Four M5 screws hold rollers under an aluminium carriage, and each needs something to pull against inside the carriage's slot.

Seen from the outer face inwards, the slot has lips 2.5 mm thick with a 6.2 mm mouth, opened to a 9 mm hole at the screw. Behind them it is 16.5 mm wide for 2.7 mm, then narrows at 45° to a floor 9 mm in. The screw's tip reaches 8.1 mm in. The carriage's end is 6 mm from the screw's axis, and the part slides in from that end.

Two of the four screws are moved up to 0.75 mm across the slot during adjustment, and the part must follow. It should not spin freely while the screw is tightened from outside.

Each screw is tightened to about 4 kN; the roller adds 180 N. At 1,500 stages that makes 6,000 a year.

This is a plain block of S235, 13 x 11 x 5 mm, sawn from bright flat bar, then bevelled, drilled and tapped M5 in one set-up. Flat bar already has the width and thickness.

Five millimetres gives the screw a full diameter of thread. It ends 7.5 mm into the slot, so the screw's tip passes through and still clears the floor.

The width of 13 mm leaves at least 1.4 mm each side, enough for the 0.75 mm of adjustment. I leave off the usual rib in the slot's mouth, because it would stop that movement. The block's corners catch the slot's walls after less than 20° of turn, which is all the hold it needs. Bevels of 2 mm on the inner edges clear the slot's sloping sides.

Round the 9 mm hole about 60 mm² still bears on the lips, so 4 kN presses them at some 65 MPa.

The model, in OpenSCAD:

```openscad
// Slot nut. z = 0 bears on the slot's lips.

$fn = 96;

AXLE = 5;
// it has no rib, so it can follow its screw across the slot
SLOT_NUT_L = 11;
SLOT_NUT_W = 13;
SLOT_NUT_T = 5;
SLOT_NUT_BEVEL = 2;
eps = 0.01;

module profile() {
    polygon([
        [-SLOT_NUT_W / 2, 0],
        [SLOT_NUT_W / 2, 0],
        [SLOT_NUT_W / 2, SLOT_NUT_T - SLOT_NUT_BEVEL],
        [SLOT_NUT_W / 2 - SLOT_NUT_BEVEL, SLOT_NUT_T],
        [-SLOT_NUT_W / 2 + SLOT_NUT_BEVEL, SLOT_NUT_T],
        [-SLOT_NUT_W / 2, SLOT_NUT_T - SLOT_NUT_BEVEL]
    ]);
}

module nut() {
    difference() {
        rotate([90, 0, 90])
            linear_extrude(SLOT_NUT_L, center = true)
                profile();
        translate([0, 0, -eps])
            cylinder(d = AXLE, h = SLOT_NUT_T + 2 * eps);
    }
}

nut();
```
